What keeps a castor wheel on its axle is one M16 screw and the piece I want from you; 240 a year.

Datum: outer face of the outer wheel bearing. Its inner ring is 50 mm in the bore and 62 mm outside, and turns with nothing; the seal and outer ring beyond it rotate with the wheel. The axle's end lies 0.5 mm below the ring's face and has an M16 thread on its axis. The screw's head is 24 mm across. Your piece must press on the inner ring only, and hold the wheel against 2.5 kN along the axle. It sits on the wheel's open side in a dusty, sometimes damp hall, with no tight limit on room.

Pressing on the ring and nothing else sets the diameter. At 60 mm it covers the ring from 50 mm almost to its edge, and stays 1 mm inside the ring's outside, clear of the rotating seal. The axle ends 0.5 mm short, so the clamping goes through the rings and not into the axle.

The washer has to bridge from a 24 mm screw head to a 50 mm bore, which an ordinary thin washer would do by dishing. I make it 8 mm thick in C45. The 2.5 kN side load then puts only 2,500 / (π x 24 x 8) = 4 MPa of shear round the head; tightening the screw is what needs the thickness. Across a diameter, less the hole, the section modulus is 42.5 x 8² / 6 = 453 mm³, and a clamping force F bends it with F x (25 - 12) / π. The usual 80 kN of an M16 screw of class 8.8 would make that 730 MPa, over twice the 305 MPa at which normalised C45 yields, and dish the washer. So tighten the screw to 40 N m and no more, with medium thread lock. That clamps with about 40 / (0.2 x 0.016) = 12,500 N, five times the side load, and bends the washer to 114 MPa on average and about twice that at the hole's edge, which it stands.

It is turned from bar with a 17.5 mm hole and 0.5 mm chamfers, and zinc-plated against damp.

The model, in OpenSCAD:

```openscad
// Axle washer.

$fn = 96;

WASHER_T = 8;
WHEEL_BEARING = [50, 90, 20];
LEAD = 0.5;
CLEAR_M16 = 17.5;  // ISO 273 medium

bore = CLEAR_M16;
d = WHEEL_BEARING[0] + 10;
length = WASHER_T;

// Half the section of a ring, with all four corners chamfered.
module half_section(bore, d, length, lead) {
    translate([bore / 2, 0])
        hull() {
            translate([lead, 0])
                square([(d - bore) / 2 - 2 * lead, length]);
            translate([0, lead])
                square([(d - bore) / 2, length - 2 * lead]);
        }
}

rotate_extrude()
    half_section(bore, d, length, LEAD);
```
